Users let a little air into the pump's last stage to keep vapour from condensing. Please design the screw that meters and shuts that air by hand. It works in an existing aluminium valve body, upright, at about 95 °C. Heights are from the seat's edge:

- Seat: the edge of a 3 mm hole, at 0.
- Bore 7 mm up to 15, then a cone out to 9 mm.
- Air enters from the side at 5, through a 5 mm hole.
- Thread M10 × 1, from 20 to the body's top at 30.
- An M3 stop screw enters from the side at 18; its tip stays 2.5 mm from the axis.
- A bought knob presses onto a knurled 6 mm shaft, up to 10 mm deep.

Three turns from shut to fully open, and it must not come out. No air may leak past the thread at any setting. Yearly need: 300.

Everything lies on one axis, so it is turned. 303 cuts cleanly, doesn't rust in damp air, and runs in an aluminium thread.

A 60° cone closes on the 3 mm edge. Above it the stem is only 4 mm thick, so that the air from the side hole gets round it. At 10 mm sits an O-ring, 4.3 × 1.5, in a groove that squeezes it by 20%. Fully open, the groove's upper edge is at 14 mm, still inside the 7 mm bore, so it seals at every setting.

The stop works in a waist 4.6 mm thick, which clears the screw's tip by 0.2 mm. The waist's lower shoulder lies at 13.5 mm and the screw's underside at 16.5. That leaves 3 mm, or three turns at 1 mm pitch.

The collar under the knob stands 2 mm off the body when the valve is shut, so the cone always seats first. The knob's spigot is 6 mm across and 9 mm long.

CAD program (CadQuery, mm):

```python
"""Ballast needle. Its 60 degree cone shuts on the seat at z = 0; a set screw in the waist keeps it from coming out; the knob is pressed on its knurled spigot"""

from math import sqrt
import cadquery as cq

LEAD_IN = 0.5
BALLAST_H = 76
BALLAST_SEAT = 46
BALLAST_STOP = 64
BALLAST_TURNS = 3
NEEDLE_THREAD = (10, 1, 10)
NEEDLE_RING_AT = 10
COLLAR_GAP = 2
NEEDLE_COLLAR = (10, 2)
KNOB_SPIGOT = (6, 9)
KNOB_AT = BALLAST_H - BALLAST_SEAT + COLLAR_GAP + NEEDLE_COLLAR[1]


def stud(d, pitch, long, land=0):
    """The profile of a turned thread below z = 0, from its tip to the shoulder: chamfer, crest, relief, and a land inside an O-ring"""
    r, root, relief = d / 2, d / 2 - 0.8 * pitch, land + 2 * pitch
    return (root, -long), (r, r - root - long), (r, -relief), (root, -relief), (root, -land), *[(r, -land), (r, 0)] * bool(land)


top, waist, stem, root = KNOB_AT - NEEDLE_COLLAR[1], BALLAST_STOP - BALLAST_SEAT - 1.5 - BALLAST_TURNS, 3.45, 2.3
collar, spigot, end = NEEDLE_COLLAR[0] / 2, KNOB_SPIGOT[0] / 2, KNOB_AT + KNOB_SPIGOT[1]
size, pitch, deep = NEEDLE_THREAD
screw = [(r, top + z) for r, z in stud(size, pitch, deep + 1)]
low, up = NEEDLE_RING_AT - 1, NEEDLE_RING_AT + 1
profile = [
    (0, -sqrt(3) / 2), (1, -sqrt(3) / 2), (2, sqrt(3) / 2), (2, low - 2), (stem, low - 1), (stem, low), (root, low), (root, up), (stem, up), (stem, waist), (root, waist),
    (root, screw[0][1]), *screw, (collar - 0.3, top), (collar, top + 0.3), (collar, KNOB_AT), (spigot, KNOB_AT), (spigot, end - LEAD_IN), (spigot - LEAD_IN, end), (0, end),
]
needle = cq.Workplane("XZ").polyline(profile).close().revolve(360, (0, 0, 0), (0, 1, 0))

result = needle
```
